The output shaft of a small servo swings 95° to each side in two identical bearings, one near each end. Please design that bearing.

The shaft's journal is 4.97 mm. A shoulder of 5.6 mm on the shaft runs against the bearing's inner face and takes the end thrust. The bearing is pressed into a 7.0 mm hole, at least 2.5 mm deep, in a glass-filled nylon case. Beyond that the hole narrows to 5.2 mm.

At stall the more heavily loaded bearing carries 155 N sideways. It gets synthetic grease once, at assembly, and works in dry air. With two in each servo we need 200,000 a year.

155 N on a 5 x 2.5 mm bearing is 12 MPa, at slow, swinging motion. Greased phosphor bronze carries that without rolling elements. The bush is turned from bar, and knurled while it is still solid so that the knurl can't crush the bore.

The bore is 5.0 mm, which gives the journal 0.03 mm of play. The outside is 7.08 mm over the knurl. That bites into the nylon and keeps the bush from turning. A 0.3 mm chamfer on the end that goes in first starts the press straight. The length of 2.5 mm fits the shallowest seat.

The bore's mouth at the inner face is only 0.1 mm. The shaft's 5.6 mm shoulder then still runs on a ring 0.2 mm wide; a 0.3 mm chamfer would leave it nothing to bear on.

CAD program (build123d, mm):

```python
"""Output bush."""

import math
from build123d import *

DRAFT = 0.6
LEAD_IN = 0.3
MOUTH = 0.2
BUSH_BORE, BUSH_D, BUSH_L, BUSH_PRESS = 5, 7, 2.5, 0.08  # knurled outside
UP = (Align.CENTER, Align.CENTER, Align.MIN)


def lean(height, angle=DRAFT):
    """How far a drafted wall leans over that height."""
    return abs(height) * math.tan(math.radians(angle))


def post(at, radius, root_z, end_z, angle=DRAFT):
    """A drafted round boss or core pin with that radius at its end, thicker toward its root."""
    height = end_z - root_z
    return Solid.make_cone(radius + lean(height, angle), radius, abs(height), Plane((*at, root_z), x_dir=(1, 0, 0), z_dir=(0, 0, height)))


def mouth(at, d, z, way, size=LEAD_IN):
    """The lead-in of a hole that opens at z and runs that way (1 up, -1 down)."""
    return post(at, d / 2, z, z + way * size, 45)


with BuildPart() as bush:
    Cylinder((BUSH_D + BUSH_PRESS) / 2, BUSH_L, align=UP)
    chamfer(bush.edges().group_by(Axis.Z)[-1], LEAD_IN)
    Hole(BUSH_BORE / 2)
    add(mouth((0, 0), BUSH_BORE, 0, 1, MOUTH / 2), mode=Mode.SUBTRACT)

result = bush.part
```
